On top of a palletizing station's control post sits a short head for the signal lamp and the emergency stop. The post is a folded steel channel, 50 mm wide and 40 mm deep outside and open to the front, and ends 850 mm above the floor; the head is welded there, and six thin wires come up into it from inside the post. The lamp has a 50 x 50 mm base and an M12 nose 9 mm long, and must be seen from all round. The stop button has an M16 nose 14 mm long and is pressed from the right-hand side. Both are held by nuts from inside, 17 and 19 mm across flats. Someone may lean on the head with 300 N. One per station, so 300 a year, for a dry hall.

Rectangular tube already has the flat faces that lamp and button need, so I saw 100 mm of 50 x 40 x 3 mm S235 tube and drill it. Nothing is folded. It lies level and 50 mm wide, its front 40 mm on the post and the other 60 mm reaching out behind.

The underside has a 22 mm hole, 20 mm from the front end, over the post's hollow for the wires. The lamp's 12.5 mm hole is in the top, 75 mm along, so the lamp's base covers the rear half and ends flush with the tube. The stop's 16.5 mm hole is in the middle of the right side.

The inside, 44 mm wide and 34 mm high, lets both nuts in through the open ends, and the ends are plugged afterwards. The lamp's nut, turned across the width, has room for an ordinary spanner. The stop's nut, turned in the height, has not: an open 19 mm spanner is about 40 mm across its jaws. That nut is run up by hand and nipped tight with a thin spanner whose jaws are ground down to 30 mm across. The 3 mm wall matters little for a 300 N push on so short a piece; it gives both nuts a stiff seat.

The model, in build123d:

```python
"""Post head."""

from typing import NamedTuple
from build123d import *

PANEL_PLAY = 0.5
POST = (50, 40)
POST_SHEET = 3
POST_HEAD = 100
LAMP_Y = 75
LAMP_STUD = (12, 9)
UP = (0, 0, 1)
DOWN = (0, 0, -1)
LEFT = (-1, 0, 0)
BACK = (0, 1, 0)
ON_BASE = (Align.CENTER, Align.CENTER, Align.MIN)


class Holes(NamedTuple):
    """Like holes: each place is a mouth and the way in. A tapped hole is d = its major diameter, as deep as its thread."""
    places: list
    d: float
    depth: float
    pitch: float = 0
    through: bool = False
    sink: float = 0
    reamed: bool = False


def axial(points, z, way):
    return [((x, y, z), way) for x, y in points]


def drill(*patterns):
    for holes in patterns:
        with Locations(*[Plane(at, z_dir=way) for at, way in holes.places]):
            with Locations((0, 0, -1)):
                Cylinder(holes.d / 2, holes.depth + 1 + holes.through, align=ON_BASE, mode=Mode.SUBTRACT)
                if holes.sink:
                    Cone(holes.sink / 2 + 1, 1, holes.sink / 2, align=ON_BASE, mode=Mode.SUBTRACT)
            if holes.pitch and not holes.through:
                Cylinder((holes.d - holes.pitch) / 2, holes.depth + 2 * holes.pitch, align=ON_BASE, mode=Mode.SUBTRACT)


def cut_sketch(outline, rounds=(), windows=()):
    """An outline with round holes (x, y, d) and windows (x, y, width, height, corner radius)."""
    with BuildSketch() as sketch:
        add(outline)
        for x, y, d in rounds:
            with Locations((x, y)):
                Circle(d / 2, mode=Mode.SUBTRACT)
        for x, y, *size in windows:
            with Locations((x, y)):
                RectangleRounded(*size, mode=Mode.SUBTRACT)
    return sketch.sketch


def oblong(x, y, corner=0):
    with BuildSketch() as sketch:
        with Locations((sum(x) / 2, sum(y) / 2)):
            Rectangle(x[1] - x[0], y[1] - y[0])
        if corner:
            fillet(sketch.vertices(), corner)
    return sketch.sketch


def about(middle, size):
    return middle - size / 2, middle + size / 2


def box_section(width, height, wall):
    return cut_sketch(oblong(about(0, width), about(0, height), 2 * wall), windows=[(0, 0, width - 2 * wall, height - 2 * wall, wall)])


STOP_Y = 50
HEAD_HOLES = [Holes(axial([(0, 20)], -POST[1] / 2, UP), 22, POST_SHEET, through=True),
              Holes(axial([(0, LAMP_Y)], POST[1] / 2, DOWN), LAMP_STUD[0] + PANEL_PLAY, POST_SHEET, through=True),
              Holes([((POST[0] / 2, STOP_Y, 0), LEFT)], 16 + PANEL_PLAY, POST_SHEET, through=True)]

with BuildPart() as head:
    extrude(Plane.XZ * box_section(*POST, POST_SHEET), POST_HEAD, dir=BACK)
    drill(*HEAD_HOLES)

result = head.part
```
